- A pair of these holds a steel spring cup on a cross tube in a robot's boom. The cup takes the pull of the actuator that lifts the working head.
- Datum: centre of the cross tube, which is 40 square with corners rounded to a radius of 5; x forward along the boom, z up.
- The cup is 50 across. Its axis runs along x, 70.6 above the datum, from x −102 to −1.
- One part stands on each side of the cup, flat against it.
- On one of them a sensor's arm, 20 high and level with the cup's axis, is fixed near the rear end.
- Pull: 4 kN forward along the cup's axis, shared by the two.
- The boom's covers keep it dry.
- 200 a year.

The pull acts 50.6 mm above the tube's top and wants to tip the cup forward. Each lug therefore sits in the angle of the tube's top and back, and is welded along the 30 mm of both that lie flat between the tube's rounded corners.

It is cut from 8 mm S235 plate. At the tube's top it is 62 mm wide, and half of 4 kN bends it with 2,000 × 50.6 / (8 × 62² / 6) = 20 MPa.

Along the cup it reaches from x −64 to −4, a grip of 60 mm. Its top edge ends 10 mm above the cup's axis. There the round has fallen away by 2 mm, which leaves a groove for the weld. The rear end is 20 mm high, the same as the sensor's arm. The outline is flat and has no hole, so one piece serves left and right.

CAD program (CadQuery, mm):

```python
"""Anchor lug."""

import cadquery as cq

TIE = 40
BOOM_TIES = [(290, 535), (385, 445)]
PIVOT = (461, 394)
FORK_T = 8
ACTUATOR_L = 420
ACTUATOR_TILT = 2.5  # nose down, so that its tube stays under the boom's roof when a ramp pushes the lifted head up
CLEVIS_L = 48
FLOAT_ROD_L = 120
FLOAT_WASHER = (17, 50, 3)
FLOAT_TRAVEL = 16
CUP_GRIP = 60
LIFT = 15
POST_PIN = (351, 106)


HEAD = cq.Location((PIVOT[0], 0, PIVOT[1]), (0, 1, 0), -LIFT)
ROD_EYE = (HEAD * cq.Location((POST_PIN[0], 0, POST_PIN[1]))).toTuple()[0]
ACTUATOR = cq.Location(ROD_EYE, (0, 1, 0), ACTUATOR_TILT) * cq.Location((-ACTUATOR_L, 0, 0))
ANCHOR = cq.Vector(ACTUATOR.toTuple()[0])
CUP_X = (ANCHOR.x - CLEVIS_L - FLOAT_ROD_L + FLOAT_WASHER[2], ANCHOR.x - CLEVIS_L - FLOAT_TRAVEL)


def make_anchor_lug():
    """Two hold the spring cup between them; they lie in the angle of the cross tube's top and back. The sketch's x and y are the brief's x and z, and the tube's centre, the brief's datum, is at (290, 535)."""
    (x, z), front, back = BOOM_TIES[0], CUP_X[1] - 3, CUP_X[1] - 3 - CUP_GRIP
    return (
        cq.Workplane("XY")
        .polyline([
            (x + TIE / 2, z + TIE / 2),
            (x - TIE / 2, z + TIE / 2),
            (x - TIE / 2, z - TIE / 2),
            (back, ANCHOR.z - 10),
            (back, ANCHOR.z + 10),
            (front, ANCHOR.z + 10),
        ])
        .close()
        .extrude(FORK_T)
    )


result = make_anchor_lug()
```
